- Lower half of a site robot's shell: keeps rain and knocks off the chassis. It carries no structure.
- Datum: robot's middle at the wheels' lowest point; x forward, z up.
- The cover's rim at z 254 has sides at y ±282, a rear at x −338, front corners at x 338, and a nose at x 376 between y ±110. A 3 mm foam seal lies between, squeezed to 2.2. A rail bonded inside the tub's rim, from z 241 up, centres the cover and takes the screws along its edge.
- Hangs from four M6 posts at (±170, ±255), ends at z 61.5.
- Base plate inside: 644 × 536 at z 110 to 120.
- Wheels and sensors look out below, to x ±319 and y ±241. Feet sweep sideways under it up to z 52; their legs come down between the front and rear wheels and sweep from y −134 to 158.
- Scanners hang at (312, 259) and (−312, −259), tops at z 75, with a lead each.
- Handles of 24 mm pass the sides at x 208 and −270, z 228. Four panel fittings, M16 to M22, sit in the tail.
- 50 a year.

The tub is about 714 × 564 mm and only 50 are made a year, so an injection mould is out of the question. ABS sheet formed over a simple one-sided form suits it. The openings are routed afterwards, and the outside is painted.

Forming asks for draft and round corners: the walls lean 2.5° and the outer edges have a 12 mm radius. The wall is drawn 3.5 mm thick. Its top ends at z 251.8, which leaves the squeezed seal its 2.2 mm. Forming stretches the sheet to about twice its area, so it must start about 7 mm thick to leave 3.5 mm on average. The floor stays thicker than the walls and grows downward from the form; even at the full 7 mm it clears the feet by 2.5 mm.

As drawn, the floor lies at z 58, 6 mm above the sweeping feet. Toward both ends it rises to z 95, which makes room for the scanners under the corners.

One opening of 640 × 490 mm clears wheels, legs and sensors. It leaves a floor about 28 mm wide along each side, its rounded edge included, which takes the four post holes. The handle holes are 25 mm, so the 24 mm bars don't load the plastic.

The part in CadQuery (millimetres):

```python
"""Tub."""

import math
import cadquery as cq

CLEAR = {2: 2.4, 2.5: 2.9, 3: 3.4, 4: 4.5, 5: 5.5, 6: 6.6, 8: 9, 10: 11}  # ISO 273 clearance holes
HALF_L, HALF_W = 338, 282
SKIRT_Z = 58
SEAM_Z = 254
SEAM_GAP = 2.2
KEEL_X, CHIN_Z = 228, 95  # the tub's bottom rises from KEEL_X to CHIN_Z at both ends
TUB_DRAFT = 2.5
SHELL_WALL = 3.5
TUB_R = 12
NOSE_X = 376
NOSE_Y = 110
CREASE_Z = 198
CREASE_DROP = 24
NOSE_CHIN_X = 358
BELLY = (640, 490, 10)  # opening for wheels, legs and sensors: length, width, corner radius
HANDLE_X = (208, -270)
HANDLE_Z = 228
HANDLE_D = 24
TAIL_FITTINGS, TAIL_ROW = {"Charging socket": (190, 22), "Obstacle sensor": (150, 18), "Brake release": (-150, 16), "Breaker": (-190, 22)}, 205  # y and thread, and their height
FLANGE_D = 154
AXLE_Z = FLANGE_D / 2
PILLOW_BLOCK_H = 33.3  # shaft height
PLATE_Z = AXLE_Z + PILLOW_BLOCK_H
TUB_POSTS = [(x, y) for x in (-170, 170) for y in (-255, 255)]
SCANNER_AT = (312, 259)
SCANNER_LEAD_HOLE = 8


def facet(a, b, c, inside):
    """The plane through three corners, facing away from a point inside."""
    a, b, c = cq.Vector(a), cq.Vector(b), cq.Vector(c)
    normal = (b - a).cross(c - a).normalized()
    return cq.Plane(a, b - a, normal if normal.dot(a - cq.Vector(inside)) > 0 else normal * -1)


def behind(plane, inset=0.0):
    """A large block behind the plane, moved in by inset."""
    return cq.Workplane(plane).workplane(offset=-inset).rect(4000, 4000).extrude(-2000)


def faceted(corners, inside, inset, top):
    """The block below top and behind the facets through these corners and their mirror images in y, moved in by inset."""
    block = cq.Workplane("XY").box(1600, 1600, 1600)
    for three in corners:
        plane = facet(*three, inside)
        block = block.intersect(behind(plane, inset))
        if abs(plane.zDir.y) > 1e-6:
            block = block.intersect(behind(facet(*[(x, -y, z) for x, y, z in three], inside), inset))
    return block.intersect(behind(cq.Plane((0, 0, top), (1, 0, 0), (0, 0, 1))))


def level(z):
    return [(0, 0, z), (1, 0, z), (0, 1, z)]


def along_x(a, b):
    """The facet along x through two (y, z) points."""
    return [(0, *a), (1, *a), (0, *b)]


def along_y(a, b):
    return [(a[0], 0, a[1]), (a[0], 1, a[1]), (b[0], 0, b[1])]


def drawn_in(z):
    """How far the tub's draft has drawn its walls in at that height."""
    return (SEAM_Z - z) * math.tan(math.radians(TUB_DRAFT))


NOSE_TOP, CORNER_TOP, CREASE = (NOSE_X, NOSE_Y, SEAM_Z), (HALF_L, HALF_W, SEAM_Z), (NOSE_X - drawn_in(CREASE_Z), NOSE_Y, CREASE_Z)


def tub_form(inset=0.0, top=SEAM_Z - SEAM_GAP):
    low, crease_z = drawn_in(CHIN_Z), CREASE_Z - CREASE_DROP
    walls = [along_x((HALF_W, SEAM_Z), (HALF_W - low, CHIN_Z)), level(SKIRT_Z), along_y((-HALF_L, SEAM_Z), (low - HALF_L, CHIN_Z)),
             along_y(NOSE_TOP[::2], CREASE[::2]), [NOSE_TOP, CORNER_TOP, CREASE], along_y(CREASE[::2], (NOSE_CHIN_X, CHIN_Z)),
             [CREASE, (NOSE_CHIN_X, NOSE_Y, CHIN_Z), (HALF_L - drawn_in(crease_z), HALF_W, crease_z)],
             *[along_y((end * KEEL_X, SKIRT_Z), (end * HALF_L, CHIN_Z)) for end in (1, -1)]]
    form = faceted(walls, (0, 0, 200), inset, top)
    return form.edges().filter(lambda e: e.Center().z < top - 0.01).fillet(TUB_R - inset)


draft = math.radians(TUB_DRAFT)
TAIL_PLANE = cq.Plane((-HALF_L, 0, SEAM_Z), (0, 1, 0), (-math.cos(draft), 0, -math.sin(draft)))  # local y runs down the wall
CHIN_RISE = math.atan2(CHIN_Z - SKIRT_Z, HALF_L - KEEL_X)
SCANNER_PLANE = cq.Plane(
    (*SCANNER_AT, SKIRT_Z + (SCANNER_AT[0] - KEEL_X) * math.tan(CHIN_RISE)),
    (0, 1, 0),
    (math.sin(CHIN_RISE), 0, -math.cos(CHIN_RISE)),
)

tub = tub_form().cut(tub_form(SHELL_WALL, SEAM_Z))

belly = cq.Workplane("XY").rect(*BELLY[:2]).extrude(PLATE_Z).edges("|Z").fillet(BELLY[2])
tub = tub.cut(belly)

posts = cq.Workplane("XY", origin=(0, 0, SKIRT_Z)).pushPoints(TUB_POSTS).circle(CLEAR[6] / 2).extrude(2 * SHELL_WALL)
tub = tub.cut(posts)

for side in (1, -1):
    handles = (
        cq.Workplane("XZ", origin=(0, side * (HALF_W + 1), HANDLE_Z))
        .pushPoints([(x, 0) for x in HANDLE_X])
        .circle((HANDLE_D + 1) / 2)
        .extrude(side * 8)
    )
    tub = tub.cut(handles)

for y, thread in TAIL_FITTINGS.values():
    fitting = cq.Workplane(TAIL_PLANE).center(y, SEAM_Z - TAIL_ROW).circle((thread + 0.5) / 2).extrude(-2 * SHELL_WALL)
    tub = tub.cut(fitting)

scanner_lead = cq.Workplane(SCANNER_PLANE).circle(SCANNER_LEAD_HOLE / 2).extrude(-2 * SHELL_WALL)
for turn in (0, 180):  # front left and rear right
    tub = tub.cut(scanner_lead.rotate((0, 0, 0), (0, 0, 1), turn))

result = tub
```
